Two small servo motors drive a robot's wrist by toothed belts, and each needs a mount that lets the belt be tightened and leads the motor's heat into the cast forearm: 600 mounts a year. From the motor's shaft, the motor has a 40 mm square face, a 30 mm spigot 2.5 mm high and two M3 threads on a 46 mm circle on its diagonal; the forearm offers a milled face with M3 threads 26.5 mm to either side, along a line within 11° of the belt's. That face is a strip 16.5 mm wide, beside which the raw casting stands 1.5 mm higher; an opening 44 mm wide along the line interrupts it, and there the motor hangs with its own face level with the strip. The motor must shift 1.5 mm each way on that line, a wall stands 24 mm to one side of it, and the belt's working pull is about 20 N.

With a wall only 24 mm from the shaft, screws at 26.5 mm have no room beside the motor. The ears therefore lie on the belt's line: a strip 64 mm long and 12 mm wide crosses a 40 mm square that matches the motor.

Each ear has a slot for M3, 3.4 mm wide and 6.4 mm long, which gives the 1.5 mm of travel each way. Past the slot 2.3 mm of metal remains.

The central hole is 30.3 mm and takes the motor's spigot. The sheet is 3.04 mm thick, so the 2.5 mm spigot lies wholly inside it.

5052 aluminium carries heat well from the motor's face to the casting. The outline is laser cut and tumbled; there are no bends and no threads, and one plate serves both motors.

CAD program (CadQuery, mm):

```python
"""Wrist motor plate."""

import cadquery as cq

CLEAR = {2.5: 2.9, 3: 3.4, 4: 4.5, 5: 5.5, 6: 6.6, 8: 9, 10: 11}
PLATE = 3.04
MOTOR_40 = dict(pilot=30, bc=46, n=2, m=3, plate_w=40, plate_l=64, ear=26.5, ear_w=14, slot_m=3)
TENSION = 1.5  # a motor plate slides so far each way


motor = MOTOR_40
slot_d = CLEAR[motor["slot_m"]]

ears = (
    cq.Workplane("XY")
    .box(motor["plate_l"], motor["ear_w"] - 2, PLATE, centered=(True, True, False))
    .edges("|Z")
    .fillet(5)
)

plate = (
    cq.Workplane("XY")
    .box(motor["plate_w"], motor["plate_w"], PLATE, centered=(True, True, False))
    .edges("|Z")
    .fillet(3)
    .union(ears)
    .faces(">Z")
    .workplane(origin=(0, 0, 0))
    .hole(motor["pilot"] + 0.3)
    .faces(">Z")
    .workplane(origin=(0, 0, 0))
    .polarArray(motor["bc"] / 2, 45, 360, motor["n"])
    .hole(CLEAR[motor["m"]])
    .faces(">Z")
    .workplane(origin=(0, 0, 0))
    .pushPoints([(-motor["ear"], 0), (motor["ear"], 0)])
    .slot2D(2 * TENSION + slot_d, slot_d)
    .cutThruAll()
)

result = plate
```
